Therapists set the thigh length of an exoskeleton by hand, with one screw at each thigh. It must lock a sliding bar and take out its rattle. 120 a year.

Distances are from the bar's edge, outward.
- The bar has a row of holes in that edge, 5.1 mm wide and 5 mm deep.
- The bar slides in a channel whose wall is 8 mm thick and has an M8 thread.
- A plastic shell has its outer face at 37 mm, with a 9 mm hole for the screw.
- Load along the bar: up to 1,200 N, with wearer and robot on one foot.
- Four turns must free the bar.
- It must not work loose in walking, and needs no tool.

Friction alone shouldn't hold a wearer's leg length, so the tip is a 5 mm dog that enters the hole. 1,200 N over its 19.6 mm² is 61 MPa in shear, light work for 42CrMo4. The dog is 4 mm long; four turns of M8 lift it 5 mm, clear of the bar.

Behind the dog a shoulder meets the bar's edge and presses the bar against the far wall. That removes the play.

The thread covers the first 13 mm and ends in a relief groove. A 2.4 mm cross hole, 4 mm from the shoulder and so inside the wall when locked, takes a nylon pellet that drags on the thread and stops it walking out.

A plain 8 mm stem puts the knob's underside at 40 mm, 3 mm outside the shell. The knob is 20 mm across and 8 mm high. On a smooth rim damp fingers can slip against the pellet's drag, so the 6 mm between its chamfers has a straight knurl of 1 mm pitch: 63 grooves, 0.4 mm deep, that run out in the chamfers. The 20 mm is measured over the knurl. All of it is turned from one bar.

The part in CadQuery (millimetres):

```python
"""Long lock screw. Its dog enters a hole in the bar's edge, and its shoulder presses the bar against the far wall. A nylon pellet keeps it from walking out."""

import cadquery as cq

DOG_D = 5
DOG_LENGTH = 4
KNOB_D, KNOB_H, LOCK_THREAD, LOCK_STEM = 20, 8, 13, {"long": 40, "short": 17}
PELLET_HOLE = 2.4
PELLET_Z = 4
KNURLS, KNURL_DEPTH = 63, 0.4  # grooves round the knob's rim, at 1 mm pitch


def lock_profile(stem):
    return [(0, -DOG_LENGTH), (2, -DOG_LENGTH), (DOG_D / 2, 0.5 - DOG_LENGTH), (DOG_D / 2, 0), (3.3, 0), (4, 0.7), (4, stem),
            (KNOB_D / 2 - 1, stem), (KNOB_D / 2, stem + 1), (KNOB_D / 2, stem + KNOB_H - 1), (KNOB_D / 2 - 1, stem + KNOB_H), (0, stem + KNOB_H)]


kind = "long"

screw = cq.Workplane("XZ").polyline(lock_profile(LOCK_STEM[kind])).close().revolve(360, (0, 0), (0, 1))
relief = cq.Workplane("XY", origin=(0, 0, LOCK_THREAD)).circle(9 / 2).circle(6.2 / 2).extrude(2.65)
pellet_hole = cq.Workplane("YZ").center(0, PELLET_Z).circle(PELLET_HOLE / 2).extrude(5, both=True)
grooves = (
    cq.Workplane("XY", origin=(0, 0, LOCK_STEM[kind]))
    .polarArray(KNOB_D / 2, 0.5 * 360 / KNURLS, 360, KNURLS)
    .polygon(4, 2 * KNURL_DEPTH)  # a square on its corner cuts a 90 degree V
    .extrude(KNOB_H)
)

result = screw.cut(relief).cut(pellet_hole).cut(grooves)
```
